Two steel links drive a steel crossbar, one on each side of a pole carrying 630 A. Links, crossbar and drive shaft would form a closed steel loop round that pole, and alternating current would heat it. Your part breaks the loop where a link meets the crossbar. It only has to hold off a small induced voltage.

Measure from the link's middle plane. The link is 2.5 mm thick and has an 11.7 mm eye. The crossbar's steel core is 9.5 mm in diameter. On each side, a 14 mm insulating tube on the core begins 13.2 mm away. The link turns on this joint and must stay in its plane.

A jammed pole can load the joint with 2,610 N; normal switching takes about 270 N. One piece enters the eye from each side, so two links use 20,000 a year.

Each sleeve is a stepped tube, and two identical ones meet inside the link's eye, so one mould serves every position. The thin end is 11.5 mm across and 1.5 mm long. A pair puts the shoulders 3 mm apart, which holds the 2.5 mm link in its plane with 0.25 mm free on each side. The shoulder is 14 mm across, too large to slip through the 11.7 mm eye.

The thick end runs 11.5 mm along the core and stops 0.2 mm short of the next tube, so the link cannot touch the core.

Glass-filled polyamide is tough and slides well on steel. In the eye its wall is only 0.9 mm, but steel backs it on both sides. The worst pressure is 2,610 / (11.5 x 2.5) = 91 MPa, and normal switching makes 9 MPa.

It is injection moulded and parted at the shoulder, with 0.6° of draft on the long end.

CAD program (OpenSCAD, mm):

```openscad
// Sleeve.

$fn = 96;

DRAFT = 0.6;
BAR_D = 14;
SLEEVE = 11.5;
CORE_HOLE = 9.75;
BUSH_D = 11.5;
LINK_T = 2.5;
SLEEVE_X = LINK_T / 2 + 0.25;

// A moulded length of the crossbar, drafted from where it bears at z = 0,
// with the bush standing on top. The wall thins downwards on both faces.
// The link's middle plane is at z = SLEEVE_X, where the bush ends.
module sleeve() {
    draw = SLEEVE * tan(DRAFT);
    rotate_extrude()
        polygon([
            [CORE_HOLE / 2 + draw, -SLEEVE],
            [BAR_D / 2 - draw, -SLEEVE],
            [BAR_D / 2, 0],
            [BUSH_D / 2, 0],
            [BUSH_D / 2, SLEEVE_X],
            [CORE_HOLE / 2, SLEEVE_X],
            [CORE_HOLE / 2, 0]
        ]);
}

sleeve();
```
